Fixed axle for one wheel of a 110 kg fighting robot. It doesn't turn; the wheel's hub runs on it.

- Datum: the end face of the frame's beam, outward positive.
- Inward: a bore of 32 H7, 123 mm deep, crossed by M8 bolts at −30 and −85.
- Outward: two ball bearings, 30 mm bore and 16 wide, with a 48 mm sleeve between their inner rings. The stack runs from 14 to 94 and must be clamped endwise.
- The wheel's load acts at 80: 5 kN across the axle in the worst blow.
- It must be replaceable without cutting or welding.
- The robot is near its weight limit, so spare steel should go.
- Quantity: two a year.

At the beam's face the moment is 5 kN × 80 mm = 400 Nm. On a 32 mm section that is 125 MPa. Toughened 42CrMo4 carries it with a wide margin for shocks that nobody can calculate.

The piece is turned from bar. The shank is 31.97 mm by 120, a sliding fit that the bore guides from the mouth on. A 38 mm collar, 14 mm long, stops on the beam and backs the inner bearing. The journal is 29.99 mm and ends 0.5 mm short of the bearing stack, so an M12 bolt and washer in its end clamp the rings and not the axle.

Two 8.5 mm cross holes take the bolts that keep it in the beam. An 18 mm hole, 100 deep, from the inner end saves 0.2 kg. It stops about 17 mm before the beam's mouth, so the most heavily bent section stays solid. The most highly stressed one is at the outer cross hole, 30 mm inside, where the shank is both hollow and drilled through. If the shank bears only at its two ends, the moment there is 400 × 90 / 120 = 300 Nm, and the stress about 170 MPa in line with the hole. Toughened 42CrMo4 of this size yields at about 750 MPa, so the margin is still wide.

CAD program (FreeCAD, mm):

```python
"""Stub axle. z points outward from the collar's outer face, which lies 14 mm outside the beam's end face.

HUB_X, BEAM_X and AXLE_BOLTS_X are measured from the robot's middle.
"""

import math
import FreeCAD as App
import Part
from FreeCAD import Vector

HUB_X = 384
WHEEL_BEARING = (30, 62, 16)  # 6206
BEARING_GAP = 48
AXLE_L = 2 * WHEEL_BEARING[2] + BEARING_GAP  # the stack that the end bolt clamps
AXLE_COLLAR, AXLE_SHANK, AXLE_SHANK_L = 38, 31.97, 120
AXLE_BOLTS_X = (285, 340)
AXLE_CROSS_HOLE = 8.5
AXLE_TAP, AXLE_DRILL, AXLE_HOLLOW = 26, 32, (18, 100)
BEAM_X = 370


def turned(*section):
    """A half section from (diameter, z) points, to be revolved about Z."""
    points = [Vector(d / 2, 0, z) for d, z in section]
    return Part.Face(Part.makePolygon(points + points[:1]))


def blind_hole(d, depth, drill=None, point=140):
    """Half section of a hole that goes down from z = 0 and ends in a drill's point; drill: (diameter, depth) under a thread."""
    small, deep = drill or (d, depth)
    steps = [(d, -depth), (small, -depth)] if drill else []
    return turned((0, 0), (d, 0), *steps, (small, -deep), (0, -deep - small / 2 / math.tan(math.radians(point / 2))))


def drilled(d, depth, drill=None, point=140):
    return blind_hole(d, depth, drill, point).revolve(Vector(0, 0, 0), Vector(0, 0, 1), 360)


AXLE_SEAT, AXLE_END, AXLE_BACK = WHEEL_BEARING[0] - 0.01, AXLE_L - 0.5, BEAM_X - HUB_X - AXLE_SHANK_L

axle = turned(
    (0, AXLE_BACK), (AXLE_SHANK - 2, AXLE_BACK), (AXLE_SHANK, AXLE_BACK + 1), (AXLE_SHANK, BEAM_X - HUB_X), (AXLE_COLLAR, BEAM_X - HUB_X),
    (AXLE_COLLAR, 0), (AXLE_SEAT, 0), (AXLE_SEAT, AXLE_END - 1), (AXLE_SEAT - 2, AXLE_END), (0, AXLE_END),
).revolve(Vector(0, 0, 0), Vector(0, 0, 1), 360)

axle = axle.cut(drilled(12, AXLE_TAP, (10.2, AXLE_DRILL)).translated(Vector(0, 0, AXLE_END)))

hollow = drilled(*AXLE_HOLLOW).rotated(Vector(0, 0, 0), Vector(1, 0, 0), 180)
axle = axle.cut(hollow.translated(Vector(0, 0, AXLE_BACK)))

for x in AXLE_BOLTS_X:
    axle = axle.cut(Part.makeCylinder(
        AXLE_CROSS_HOLE / 2, AXLE_COLLAR, Vector(-AXLE_COLLAR / 2, 0, x - HUB_X), Vector(1, 0, 0)))

result = axle
Part.show(result)
```
